This body hangs under a swinging link and carries a tilting post, so keep it light. Origin: the link's hinge; x right, y back, z up.

- Link's fork above: base at z −41, x ±19. M6 screws at (−5, ±9), 4 mm dowels at (−14, ±11).
- Levers on faces y ±16: M5 at x −81 and −94, z −35; 4 mm dowels at x −79 and −94, z −27.5.
- Cylinder clevis on y +16: tapped M5 at x −65 and −37, z −36; dowels at z −45.
- Post: boss 28 mm across, 64 long, centred at x −51, z −67. Its 12 mm axle runs along x in two flanged bushes, 18 mm outside, flanges outwards.
- Post's stop: a rest button, 6 mm shank, pointing down at x −91, y 23, seated at z −82.

The button takes 2.9 kN when somebody leans on the post. Twelve a year.

The interfaces surround one small volume, so it is a single block of 6061-T6, milled and anodised. At twelve a year that beats a weldment, and the bush seats can be reamed in line through both ears.

The faces for levers and clevis fix the depth at 32 mm. A slot 65 mm wide takes the 64 mm boss with 0.5 mm on each side, and its floor clears the boss by 2 mm. The left ear is 15 mm thick, the right one 22 mm. Beside the fork the block steps up to z −23, with 0.4 mm of clearance, to give the levers' screws and dowels a face.

The button lies behind the block, so the left ear has a heel reaching back to y 30. Its 2.9 kN bends the ear with 67 N·m; 15 × 32 mm, less the bush's bore, keeps that to about 30 MPa. The clevis screws pass through from counterbores in front. A 3 mm hole lets a drop of oil reach the right bush.

CAD program (FreeCAD, mm):

```python
"""Pivot bracket. Origin on the link's hinge."""

import FreeCAD as App
import Part
from FreeCAD import Vector

UP = Vector(0, 0, 1)
DOWN = Vector(0, 0, -1)
LEFT = Vector(-1, 0, 0)
FRONT = Vector(0, -1, 0)
BACK = Vector(0, 1, 0)
PITCH = {3: 0.5, 4: 0.7, 5: 0.8, 6: 1, 8: 1.25, 10: 1.5}  # metric coarse
CLEARANCE = {4: 4.5, 5: 5.5, 6: 6.6}
COUNTERBORE = {5: 9.5, 6: 11}
POINT = 0.182  # height of a 140 degree drill point, in diameters
LEAD, MOUTH = 0.5, 1  # lead-in chamfers: of bores and shafts, and of forks
DOWEL, DOWEL_DEEP, TIGHT = 4, 6.5, 0.02  # hardened dowels 4 x 12, pressed into one side, locate the screwed joints
FORK_W = 38
FORK_B_DROP = 41
FORK_B_SCREWS, FORK_B_DOWELS = [(-5, -9), (-5, 9)], [(-14, -11), (-14, 11)]
BUSH_SEAT = 18
SIDE_PLAY = 0.4
BRACKET_D, BRACKET_TOP, BRACKET_UNDER, BRACKET_STEP = 32, -23, -51, -FORK_W / 2 - SIDE_PLAY
POST_X, AXLE_Z, EAR_DROP = -51, -67, 15
LEVER_SCREWS = [(-81, -35), (-94, -35)]
LEVER_DOWELS = [(-79, -27.5), (-94, -27.5)]  # reamed through both levers and the bracket together
OIL_HOLE, OIL_HOLE_X = 3, -2
BOSS_L = 64
STUD_AT = (-40, 23, -47)
HEEL_Y, HEEL_H = 30, 20  # on the bracket's left ear, for the rest button
BUTTON_SHANK = 6
BUTTON_IN = 9
CLEVIS_SCREWS = [(-14, 31), (14, 31)]
CLEVIS_DOWELS = [(-14, 22), (14, 22)]
LEFT_EAR_T, RIGHT_EAR_T, EAR_GAP = 15, 22, 0.5
EAR_X = BOSS_L / 2 + EAR_GAP  # inner faces
BRACKET_LEFT = -EAR_X - LEFT_EAR_T
BRACKET_RIGHT = EAR_X + RIGHT_EAR_T


def facing(way, spot):
    """A place at spot whose z axis points along way."""
    return App.Placement(Vector(*spot), App.Rotation(UP, way))


def profile(points, y=0):
    """A face through (x, z) corners, square to the y axis."""
    corners = [Vector(x, y, z) for x, z in points]
    return Part.Face(Part.makePolygon(corners + corners[:1]))


def turned(*outline):
    """A body of revolution about z through (diameter, z) corners."""
    return profile([(d / 2, z) for d, z in outline]).revolve(Vector(0, 0, 0), UP, 360)


def holes(body, shape, way, *spots):
    """Sinks a hole of that shape at each spot of a face that looks along way."""
    for spot in spots:
        body = body.cut(shape.transformed(facing(way, spot).toMatrix()))
    return body


def drilled(d, depth):
    return turned((0, 0), (d, 0), (d, -depth), (0, -depth))


def tapped(m, depth):
    """A blind thread, with its core hole two pitches deeper."""
    core, floor = round(m - PITCH[m] + 0.01, 1), -depth - 2 * PITCH[m]
    return turned((0, 0), (m, 0), (m, -depth), (core, -depth), (core, floor), (0, floor - POINT * core))


def reamed(d, depth):
    """A blind H7 hole."""
    core, floor = round(d - 0.2, 1), -depth - 0.8
    return turned((0, 0), (d + 0.6, 0), (d, -0.3), (d, -depth), (core, -depth), (core, floor), (0, floor - POINT * core))


def seat(d, length):
    """A through H7 bore with a lead-in at both ends."""
    return turned((0, 0), (d + 2 * LEAD, 0), (d, -LEAD), (d, LEAD - length), (d + 2 * LEAD, -length), (0, -length))


def counterbored(m, sunk, depth):
    return turned((0, 0), (COUNTERBORE[m], 0), (COUNTERBORE[m], -sunk), (CLEARANCE[m], -sunk), (CLEARANCE[m], -depth), (0, -depth))


def fork_slot(body, gap, depth, length, mouth):
    """Cuts a slot with a lead-in, sunk upwards from the middle of its mouth and along y."""
    half = [(gap / 2 + MOUTH, 0), (gap / 2, MOUTH), (gap / 2, depth)]
    outline = half + [(-u, v) for u, v in reversed(half)]
    x, y, z = mouth
    section = profile([(x + u, z + v) for u, v in outline], y - length / 2)
    return body.cut(section.extrude(Vector(0, length, 0)))


left, right, foot = POST_X + BRACKET_LEFT, POST_X + BRACKET_RIGHT, AXLE_Z - EAR_DROP
outline = [(left, foot), (right, foot), (right, -FORK_B_DROP), (BRACKET_STEP, -FORK_B_DROP), (BRACKET_STEP, BRACKET_TOP), (left, BRACKET_TOP)]
bracket = profile(outline, -BRACKET_D / 2).extrude(Vector(0, BRACKET_D, 0))
heel = Part.makeBox(LEFT_EAR_T, HEEL_Y, HEEL_H, Vector(left, 0, foot))
bracket = bracket.fuse(heel).removeSplitter()
bracket = fork_slot(bracket, 2 * EAR_X, BRACKET_UNDER - foot, 2 * HEEL_Y, (POST_X, 0, foot))
bracket = holes(bracket, seat(BUSH_SEAT, right - left), LEFT, (left, 0, AXLE_Z))
bracket = holes(bracket, drilled(OIL_HOLE, BRACKET_D / 2), FRONT, (OIL_HOLE_X, -BRACKET_D / 2, AXLE_Z))  # it feeds the right bush
bracket = holes(bracket, reamed(BUTTON_SHANK - TIGHT, BUTTON_IN + LEAD), DOWN, (POST_X + STUD_AT[0], STUD_AT[1], foot))
bracket = holes(bracket, tapped(6, 14.5), UP, *[(x, y, -FORK_B_DROP) for x, y in FORK_B_SCREWS])
bracket = holes(bracket, reamed(DOWEL - TIGHT, DOWEL_DEEP), UP, *[(x, y, -FORK_B_DROP) for x, y in FORK_B_DOWELS])
for way in (FRONT, BACK):
    bracket = holes(bracket, tapped(5, 11.5), way, *[(x, way.y * BRACKET_D / 2, z) for x, z in LEVER_SCREWS])
bracket = holes(bracket, drilled(DOWEL - TIGHT, BRACKET_D), FRONT, *[(x, -BRACKET_D / 2, z) for x, z in LEVER_DOWELS])
bracket = holes(bracket, counterbored(5, 5.5, BRACKET_D), FRONT, *[(POST_X + x, -BRACKET_D / 2, AXLE_Z + z) for x, z in CLEVIS_SCREWS])
bracket = holes(bracket, reamed(DOWEL - TIGHT, DOWEL_DEEP), BACK, *[(POST_X + x, BRACKET_D / 2, AXLE_Z + z) for x, z in CLEVIS_DOWELS])

result = bracket.removeSplitter()
Part.show(result)
```
